- Floods a silicon wafer beside the cut of a dicing blade, so that swarf cannot settle on the chips.
- Datum: the mouth of a vertical 3.1 mm hole in the underside of a stainless blade guard. Water comes down this hole, which is more than 20 mm deep.
- The blade's plane is 11 mm in front of the hole. Water must land on a strip about 20 to 40 mm behind that plane.
- The wafer's top passes 15 mm below the datum, or 14 mm with a worn blade. Keep at least 3 mm above it.
- The spindle, 58 mm across, runs front to back; its axis is 35 mm to the left of the hole and 12 mm above the datum.
- Flow about 1 l/min of deionised water, at most 2 bar.
- 150 a year.

A bent tube does the whole job: it plugs into the hole, turns backward under the guard and carries the jets. I use 304 tube, 3 mm outside with a 0.5 mm wall, which resists deionised water and can be brazed into the guard. It goes 8 mm into the hole.

The bend has a 7 mm radius. The level run's underside is 10 mm below the datum, which leaves 4 mm over the wafer with a worn blade. The run reaches 36 mm back, and its end is pressed shut, so no plug is needed.

Four 0.8 mm holes point down, 11 to 26 mm behind the hole's axis, which is 22 to 37 mm behind the blade. Together they open 2.0 mm² against the tube's 3.1 mm², so the holes, not the tube, share out the water. At 1 l/min the jets leave at 8.3 m/s, which takes about 0.35 bar before losses.

The part in build123d (millimetres):

```python
"""Spray nozzle. Floods the wafer beside the cut, so that no swarf settles on the chips.
The origin lies on the hole's axis, level with the spindle's axis: the hole's mouth is at z = -12. Backward in the machine is -x here."""

import math
from build123d import *

DOWN = (0, 0, -1)
CUT = Mode.SUBTRACT


def about(middle, size):
    return middle - size / 2, middle + size / 2


def both(half):
    return -half, half


def across(axis, at):
    """The sketch plane square to an axis: y, z for "x"; x, z for "y"; x, y for "z"."""
    return {"x": Plane.YZ.offset(at), "y": Plane.XZ.offset(-at), "z": Plane.XY.offset(at)}[axis]


def rectangle(us, vs, r=0):
    return [(us[0], vs[0], r), (us[1], vs[0], r), (us[1], vs[1], r), (us[0], vs[1], r)]


def outline(plane, corners):
    """A sketch through corners (u, v) or (u, v, radius)."""
    with BuildSketch(plane) as sketch:
        with BuildLine():
            Polyline(*[c[:2] for c in corners], close=True)
        make_face()
        for r in {c[2] for c in corners if len(c) > 2 and c[2]}:
            fillet([v for v in sketch.vertices() if any(c[2:] == (r,) and math.dist(c[:2], (v.X, v.Y)) < 1e-5 for c in corners)], r)
    return sketch.sketch


def bent(points, radius, d, wall=0):
    """Rod or tube along straights and bends."""
    with BuildLine() as path:
        FilletPolyline(*points, radius=radius)
    with BuildSketch(Plane(points[0], z_dir=Vector(points[1]) - Vector(points[0]))) as section:
        Circle(d / 2)
        if wall:
            Circle(d / 2 - wall, mode=CUT)
    sweep(section.sketch, path.wire())


def facing(point, way, side=None):
    """A place whose z points this way, and whose x to that side."""
    return Plane(point, x_dir=side, z_dir=way).location


GUARD_Z = (-12, 42)
NOZZLE = (45, 7, -20.5)
NOZZLE_R = 7
NOZZLE_FLAT = 4
JET_D = 0.8
NOZZLE_D = 3
NOZZLE_WALL = 0.5
NOZZLE_TOP = GUARD_Z[0] + 8
SPRAY_L = 36
SPRAY_JETS = range(-26, -10, 5)
length = SPRAY_L
jets = SPRAY_JETS
way = DOWN

z, shut = NOZZLE[2], NOZZLE_FLAT - length
with BuildPart() as nozzle:
    bent([(0, 0, NOZZLE_TOP), (0, 0, z), (shut + 3.6, 0, z)], NOZZLE_R, NOZZLE_D, NOZZLE_WALL)
    sections = [outline(across("x", x), rectangle(both(w / 2), about(z, h), h / 2 - 0.05)) for x, w, h in ((shut + 3.6, 3.1, 3.1), (shut, 4.4, 1), (-length, 4.4, 1))]
    loft(sections, ruled=True)
    with Locations(*[facing((x, 0, z), way) for x in jets]):
        Cylinder(JET_D / 2, 2, align=(Align.CENTER, Align.CENTER, Align.MIN), mode=CUT)

result = nozzle.part
```
